- Job: joins a painting robot's pedestal to a booth carriage, and lets robot and base be lifted in together.
- Datum: the robot's waist axis, x to the rear, underside at zero.
- Carriage below: top 660 x 420 mm, centred at x = 75. Four M12 screws come up at x = -150 and 300, y = ±150, and may enter 15 mm.
- Pedestal foot above: 22 mm thick, from x = -117 to 218, 308 mm wide. Four M12 x 35 screws at x = -95 and 196, y = ±137 reach 20 mm below it. Two 10 mm dowels at (-40, -129) and (140, 129).
- An M8 earthing strap at the front, and a service opening of about 50 x 100 mm ahead of the foot, with a lid.
- Loads: about 720 N m tipping, 540 N m twisting, 148 kg when lifted.
- Solvent mist. 150 a year.

The plate has to take screws from both faces, and that settles its thickness. The foot's screws go 20 mm into it and must not touch the carriage. The carriage's blind holes, with 15 mm of thread and the drill's run-out, go 22 mm deep. At 25.4 mm, over 3 mm of steel closes them at the top.

I cut it from S235 plate, 594 x 374 mm, then drill and tap it, ream the dowel holes, and paint it. Threads, dowel holes and the earthing strap's seat are masked: the strap must lie on bare steel, as paint under it would insulate it. It weighs about 43 kg, which is welcome under a robot that reaches forward. Tipping puts 720/(2 x 0.274) = 1.3 kN on each foot screw, little for M12.

The dowel holes are 9.98 mm, so the pins stay in the plate. Four M12 threads near the edges, clear of the foot, take eye bolts. The service opening is 48 x 96 mm, with two M4 threads for its lid.

The part in CadQuery (millimetres):

```python
"""Mounting plate."""

import math
import cadquery as cq

PITCH = {3: 0.5, 4: 0.7, 5: 0.8, 6: 1, 8: 1.25, 12: 1.75}
TAP_DRILL = {3: 2.5, 4: 3.3, 5: 4.2, 6: 5, 8: 6.8, 12: 10.2}
DRILL_POINT = 140
GRIP = 0.02  # a dowel's hole is so much smaller where it stays, and so much larger in the piece that comes off

PLATE_FRONT, PLATE_REAR, PLATE_W, PLATE_T = -214, 380, 374, 25.4
PLATE_ANCHORS, ANCHOR_THREAD = [(x, y) for x in (-150, 300) for y in (-150, 150)], 15  # M12 from the carriage below
PLATE_EYES = [(-197, -63), (-197, 160), (360, -160), (360, 160)]  # M12, for the eye bolts by which robot and plate are lifted in
PLATE_BOND, BOND_THREAD = (-143, -43, PLATE_T), 15  # M8, for the booth's bonding strap
TRAP_X, TRAP_Y, TRAP_L, TRAP_W, TRAP_RIM = -159, 64, 80, 128, 16
TRAP_SCREWS = [(32, y) for y in (-20, 55)]
FOOT_BOLTS = [(x, y) for x in (-95, 196) for y in (-137, 137)]
FOOT_DOWELS = [(-40, -129), (140, 129)]
FOOT_DOWEL = 10


def point_of(d):
    return d / 2 / math.tan(math.radians(DRILL_POINT / 2))


def tapped(d, depth):
    """A blind thread, drilled three pitches deeper."""
    drill = TAP_DRILL[d]
    bottom = -depth - 3 * PITCH[d]
    return (
        cq.Workplane("XZ")
        .polyline([
            (0, bottom - point_of(drill)),
            (drill / 2, bottom),
            (drill / 2, -depth),
            (d / 2, -depth),
            (d / 2, 0),
            (0, 0),
        ])
        .close()
        .revolve(360, (0, 0, 0), (0, 1, 0))
    )


# service opening
opening = (
    cq.Workplane("XY", origin=(TRAP_X, TRAP_Y, 0))
    .box(TRAP_L - 2 * TRAP_RIM, TRAP_W - 2 * TRAP_RIM, PLATE_T, centered=(True, True, False))
    .edges("|Z")
    .fillet(10)
)

plate = (
    cq.Workplane("XY", origin=(PLATE_FRONT, 0, 0))
    .box(PLATE_REAR - PLATE_FRONT, PLATE_W, PLATE_T, centered=(False, True, False))
    .edges("|Z")
    .fillet(4)
    .cut(opening)
    .copyWorkplane(cq.Workplane("XY", origin=(0, 0, PLATE_T)))
    .pushPoints(FOOT_BOLTS + PLATE_EYES)
    .hole(12)
    .copyWorkplane(cq.Workplane("XY", origin=(0, 0, PLATE_T)))
    .pushPoints(FOOT_DOWELS)
    .hole(FOOT_DOWEL - GRIP)
)

anchor = tapped(12, ANCHOR_THREAD).rotate((0, 0, 0), (1, 0, 0), 180)
for x, y in PLATE_ANCHORS:
    plate = plate.cut(anchor.translate((x, y, 0)))

plate = plate.cut(tapped(8, BOND_THREAD).translate(PLATE_BOND))

for x, y in TRAP_SCREWS:
    plate = plate.cut(tapped(4, 10).translate((TRAP_X + x, TRAP_Y + y, PLATE_T)))

result = plate
```
